When a 109 kg battery drawer is pushed into its vehicle, two rubber buffers stop it. Each buffer needs a rigid arm to hold it.

- The only support is the flat top of a 40 mm wide cross member beside the drawer.
- Measured from that member's inner side, the buffer's axis lies 96 mm inward. It lies 20 mm above the member's top.
- The buffer has an M6 stud, 16 mm long, and points level toward the incoming battery.
- Allow 1.5 kN along the buffer's axis when the drawer is slammed.
- The arm's far side can't be reached once it is in place.
- Damp and salty air.
- 800 a year, alike for both sides.

This is a short cantilever. The slam gives 1.5 kN x 96 mm = 144 N m where the arm leaves its support. A 40 x 40 x 2 mm tube in S355 holds that at about 41 MPa, and its half height puts the buffer's axis at the required 20 mm.

The tube is sawn to 160 mm: 40 mm lies welded on the cross member and 120 mm reaches inward, 24 mm past the buffer's axis. One 9 mm hole in the wall that faces the battery takes an M6 rivet nut, set from the front. The ends stay open, so it drains without further holes. Turned over, the same piece serves the other side.

The model, in build123d:

```python
"""Stop bar. The origin is the tube's middle. The cross member's inner side is at x = 40 and its top at z = -20 (z = 20 on the other side, where the bar is turned over).
The buffer's axis is at x = -56, and the battery comes from +y."""

from build123d import *

WHEELBASE = 1730
FRONT_Y = -WHEELBASE / 2
SIDES = (-1, 1)  # right, left
WALL = 3
TOWER_SCREW_Y, PANEL_SCREW_Z, HEAD_SCREW_Z, PANEL_LOCK_Z = -1217, (660, 851, 1042), (1130, 1419), 1059
BAND_Y = -1422
TOW_AT = (-115, 464)
TAIL_Y = 1443
TAIL_SCREW = (1242, 590)
MID_Y, SKIRT_SCREW_Z = 37, 590  # hatch, screws and sensors are centred on MID_Y
SKIRT_SCREW_Y = (-1156, *(MID_Y + 466 * k for k in (-1.5, -0.5, 0.5, 1.5)), 1170)
SKIRT_SENSOR_Y = (-1098, MID_Y - 462, MID_Y + 462)
SILL_SCREW_Y = (MID_Y - 350, MID_Y, MID_Y + 350)
SILL_SCREW_X = 476
WELL_X = 506.3
TUBE, TUBE_WALL, TUBE_R, LOWER_RAIL = 40, 2, 1, (60, 2.5)  # inside radius; the lower rails' width and wall
RAIL_WALL, POST_WALL, CRUSH_SLEEVE = 3, 4, (18, 2.5)  # walls for the rated load at 2 g; sleeves keep the tower's bolts from crushing the tubes
THICK = 6.35
NUT_HEAD = 1.5
NUT_HOLE = 9
DRAIN_HOLE, DRAIN_AT, FOOT_DRAIN_AT = 8, 40, 12  # closed tubes take in the dip coat and drain through holes near their ends
SENSOR_POCKETS, POCKET_Z = (28, 24, 24), 589  # in the deck rails' outer walls, behind the skirts' sensors, with room for the skirts' growth
RAIL_X, RAIL_Z, RAIL_Y = WELL_X - WALL - NUT_HEAD - TUBE / 2, 588, (-1260, 1370)
UNDER_DECK = RAIL_Z - TUBE / 2
FLOOR_Z = 196.3
POST_X = 466
BAY = 862
FLOOR_TOP = FLOOR_Z + TUBE / 2
BULKHEAD_Y = tuple(MID_Y + s * (BAY + TUBE) / 2 for s in SIDES)
PIVOT_Y = 100
CRADLE_NOSE_Y = -1200
LINK_X = 300
CROSSBAR_Y = (TOWER_SCREW_Y, FRONT_Y - PIVOT_Y, FRONT_Y + PIVOT_Y, BULKHEAD_Y[0], 640, RAIL_Y[1] - TUBE / 2)
TOWER_BOLT_X = (140, 420)
CARGO_X = 420
CARGO_NUT = (20, 10, 22)  # a steel sleeve through the crossbar under each pad: diameter, thread and its depth
DAMPER_BAR = 500
BEAM_Y = -1380
STUB = 25
TOWER_POST_X, TOWER_POST_Z, TOWER_BAR_Z, BACK_SCREW_Z = 486.6, (618, 1440), (800, PANEL_LOCK_Z, 1420), (720, 980, 1340)
BACK_POST = (300, 1630)
STAY_FOOT = 196
STAY_BOLT_X = 50
STRUT_Z = (612, 1440)
TRACK_SCREW_X = (-360, 0, 360)
STOP_BAR = 160
BUFFER_HALF = 335
HINGE_Y = (MID_Y - 300, MID_Y + 300)
HINGE_SCREW = 24
UP = (0, 0, 1)
DOWN = (0, 0, -1)
FORE = (0, -1, 0)
AFT = (0, 1, 0)


def at(origin, z=UP, x=None):
    """A place whose z axis points along z."""
    return Location(Plane(origin=origin, z_dir=z, x_dir=x) if x else Plane(origin=origin, z_dir=z))


def pin(place, d, start, end):
    """A cylinder on a place's z axis."""
    return place * Solid.make_cylinder(d / 2, end - start, Plane((0, 0, start)))


def on_tube(x, off, face, width, height):
    """The place on the wall of a box tube that looks toward face."""
    return at((x, face[1] * width / 2 + abs(face[2]) * off, face[2] * height / 2 + abs(face[1]) * off), face)


def tube(length, holes=(), width=TUBE, height=TUBE, wall=TUBE_WALL):
    """Box tube along x about its middle. A hole is (x, offset, face, d) and goes through that wall only."""
    with BuildPart() as bar:
        with BuildSketch(Plane.YZ):
            RectangleRounded(width, height, TUBE_R + wall)
            RectangleRounded(width - 2 * wall, height - 2 * wall, TUBE_R, mode=Mode.SUBTRACT)
        extrude(amount=length / 2, both=True)
        for x, off, face, d in holes:
            add(pin(on_tube(x, off, face, width, height), d, -wall - 1, 1), mode=Mode.SUBTRACT)
    return bar.part


RAIL_MID, RAIL_IN = sum(RAIL_Y) / 2, RAIL_X - TUBE / 2
POST_MID, BACK_POST_Z, RAIL = sum(TOWER_POST_Z) / 2, (TOWER_BAR_Z[2] + TUBE / 2, BACK_POST[1]), (TUBE, TUBE, RAIL_WALL)
STUB_Y = {"nose stub": (BAND_Y + WALL + THICK, CROSSBAR_Y[0] - TUBE / 2), "tail stub": (RAIL_Y[1], TAIL_Y - WALL - THICK)}
TOWER_BOLTS, STAY_BOLTS, BACK_TOP_SCREW_Z = [s * x for x in TOWER_BOLT_X for s in SIDES], [s * STAY_BOLT_X for s in SIDES], BACK_POST[1] - TUBE / 2
SMALL = (STUB, STUB, TUBE_WALL)


def sleeve_holes(row, d=CRUSH_SLEEVE[0]):
    return [(x, 0, face, d) for x in row for face in (UP, DOWN)]


def drained(length, holes=(), *section, face=DOWN, back=DRAIN_AT, off=0):
    """A closed tube, with a drain near each end, or one in its middle if it is short."""
    row = [s * (length / 2 - back) for s in SIDES] if length > 2 * back + 3 * DRAIN_HOLE else [0]
    return length, [*holes, *[(x, off, face, DRAIN_HOLE) for x in row]], *section


def deck_rail(side):
    """Its outer wall takes the skirt's rivet nuts and the backs of its sensors; the right one carries the hatch's hinges. Its ends are open."""
    outer = (0, -side, 0)
    holes = [(y - RAIL_MID, SKIRT_SCREW_Z - RAIL_Z, outer, NUT_HOLE) for y in (*SKIRT_SCREW_Y, TAIL_SCREW[0])]
    holes += [(y - RAIL_MID, POCKET_Z - RAIL_Z, outer, d) for y, d in zip(SKIRT_SENSOR_Y, SENSOR_POCKETS)]
    holes += [(y + s * HINGE_SCREW - RAIL_MID, 0, DOWN, NUT_HOLE) for y in HINGE_Y for s in SIDES] * (side < 0)
    return drained(RAIL_Y[1] - RAIL_Y[0], holes, *RAIL, back=1150)


TUBES = {  # length, holes, and width, height and wall where they differ; a tube without drains has an open end
    "right deck rail": deck_rail(-1),
    "left deck rail": deck_rail(1),
    "front crossbar": drained(2 * RAIL_IN, sleeve_holes(TOWER_BOLTS), back=160),
    "crossbar": drained(2 * RAIL_IN, sleeve_holes((-CARGO_X, CARGO_X), CARGO_NUT[0]), back=210),
    "spine": drained(CROSSBAR_Y[4] - CROSSBAR_Y[3] - TUBE),
    "nose spine": drained(CROSSBAR_Y[1] - CROSSBAR_Y[0] - TUBE),
    "nose post": drained(UNDER_DECK - TOW_AT[1] - TUBE / 2, face=UP, back=FOOT_DRAIN_AT),
    "post": (UNDER_DECK - FLOOR_Z + TUBE / 2, [], TUBE, TUBE, POST_WALL),
    "bulkhead bar": drained(2 * POST_X - TUBE),
    "bearer": drained(2 * POST_X - TUBE, [(x, 0, AFT, NUT_HOLE) for x in TRACK_SCREW_X]),
    "sill": drained(BAY, [(y - MID_Y, POST_X - SILL_SCREW_X, DOWN, NUT_HOLE) for y in SILL_SCREW_Y], off=8),
    "long rail": drained(BAY, [], *RAIL),
    "lower rail": drained(BULKHEAD_Y[0] - TUBE / 2 - CRADLE_NOSE_Y, [], LOWER_RAIL[0], TUBE, LOWER_RAIL[1]),
    "upright": drained(UNDER_DECK - FLOOR_TOP, face=UP, back=FOOT_DRAIN_AT),
    "cradle tie": drained(2 * PIVOT_Y - TUBE),
    "damper bar": (DAMPER_BAR, [], *RAIL),
    "bumper beam": (DAMPER_BAR, sleeve_holes(STAY_BOLTS), *RAIL),
    "panhard bar": drained(2 * LINK_X - TUBE),
    "crash tube": drained(FRONT_Y - PIVOT_Y - BEAM_Y - TUBE),
    **{name: drained(y1 - y0, [], *SMALL) for name, (y0, y1) in STUB_Y.items()},
    "stop bar": (STOP_BAR, [(BUFFER_HALF - BAY / 2 - TUBE + STOP_BAR / 2, 0, AFT, NUT_HOLE)]),
    "camera bar": drained(2 * BACK_POST[0] - TUBE),
    "tower post": (TOWER_POST_Z[1] - TOWER_POST_Z[0],  # it stands dry inside the skins, and is drilled on both sides to serve left and right
                   [(z - POST_MID, 0, face, NUT_HOLE) for row, faces in (((*PANEL_SCREW_Z, *HEAD_SCREW_Z), (UP, DOWN)), (BACK_SCREW_Z, (AFT,))) for z in row for face in faces]),
    "tower foot": drained(2 * TOWER_POST_X - TUBE, sleeve_holes(TOWER_BOLTS), face=FORE),
    "tower bar": drained(2 * TOWER_POST_X - TUBE),
    "tower strut": (STRUT_Z[1] - STRUT_Z[0], [], *SMALL),
    "stay foot": (STAY_FOOT, sleeve_holes(STAY_BOLTS)),
    "back post": drained(BACK_POST_Z[1] - BACK_POST_Z[0], [(BACK_TOP_SCREW_Z - sum(BACK_POST_Z) / 2, 0, AFT, NUT_HOLE)], face=UP, back=FOOT_DRAIN_AT),
}

result = tube(*TUBES['stop bar'])
```
